Closes the round housing over a castor at a vehicle's corner, and gives access to a lifting point. Datum: the housing's axis and the top of its rim.

- The rim is a 2 mm thick wall, 400 mm outside.
- Two posts tapped M6 stand at (0, ±70), their tops 15 mm above the rim.
- A lifting boss, 50 mm square and tapped M20, stands at (0, 135), its top also 15 mm above the rim. The eye bolt's 40 mm collar must seat directly on the boss. A 41 mm plug closes the opening when no eye is fitted.
- A deck comes down to 66 mm above the rim.
- People brush past it, so no sharp rim at the top.
- 180 a year, which does not pay for a press tool.

A round cap in this number is a job for spinning: one simple former, and a disc of 2 mm DC01.

The lid is 400 mm across and 17 mm high, so its edge stands exactly on the housing's wall while the flat crown rests on the posts and the boss, 15 mm up. Two screws through 6.6 mm holes then hold it without bending it. The crown turns down through a 14 mm outside radius, which leaves nothing sharp to catch a sleeve, and ends in a 3 mm straight edge. The deck still clears it by 49 mm.

Over the boss is a 42 mm hole. The eye's 40 mm collar goes through it and seats on steel, so the lid never carries any lifting load. The 41 mm plug fills the same hole. Holes are drilled after spinning, because they would stretch in the process.

CAD program (CadQuery, mm):

```python
"""Pod lid."""

import cadquery as cq

SKIN = 2
POD_Y = 660
POD_R = 200
LID_HEIGHT, LID_EDGE = 17, 14
LID_POST_Y = 70
END_BEAM_HALF = 760
CAP_SHEET = 10
EYE_BOSS = (50, 155)
EYE_SEAT = 42
EYE_Y = END_BEAM_HALF + CAP_SHEET + EYE_BOSS[0] / 2
METRIC = {3: (5.5, 3, 2.5, 3.4, 0.5), 4: (7, 4, 3, 4.5, 0.7), 5: (8.5, 5, 4, 5.5, 0.8), 6: (10, 6, 5, 6.6, 1), 8: (13, 8, 6, 9, 1.25), 10: (16, 10, 8, 11, 1.5), 12: (18, 12, 10, 13.5, 1.75), 16: (24, 16, 14, 18.5, 2), 20: (30, 20, 17, 22, 2.5)}
CLEAR = {d: row[3] for d, row in METRIC.items()}


def both(half):
    return -half, half


LID_SCREWS, LID_EYE = [(0, y) for y in both(LID_POST_Y)], (0, EYE_Y - POD_Y)


def lid():
    """A shallow spun cap whose rim stands on the pod's; its +y side lies outside the deck. Its crown's underside is z = 0."""
    return (
        cq.Workplane("XZ")
        .lineTo(0, SKIN)
        .lineTo(POD_R - LID_EDGE, SKIN)
        .tangentArcPoint((POD_R, SKIN - LID_EDGE), relative=False)
        .lineTo(POD_R, SKIN - LID_HEIGHT)
        .lineTo(POD_R - SKIN, SKIN - LID_HEIGHT)
        .lineTo(POD_R - SKIN, SKIN - LID_EDGE)
        .tangentArcPoint((POD_R - LID_EDGE, 0), relative=False)
        .close()
        .revolve(360, (0, 0), (0, 1))
        .faces(">Z")
        .workplane(origin=(0, 0, 0))
        .pushPoints(LID_SCREWS)
        .hole(CLEAR[6])
        .pushPoints([LID_EYE])
        .hole(EYE_SEAT)
    )


result = lid()
```
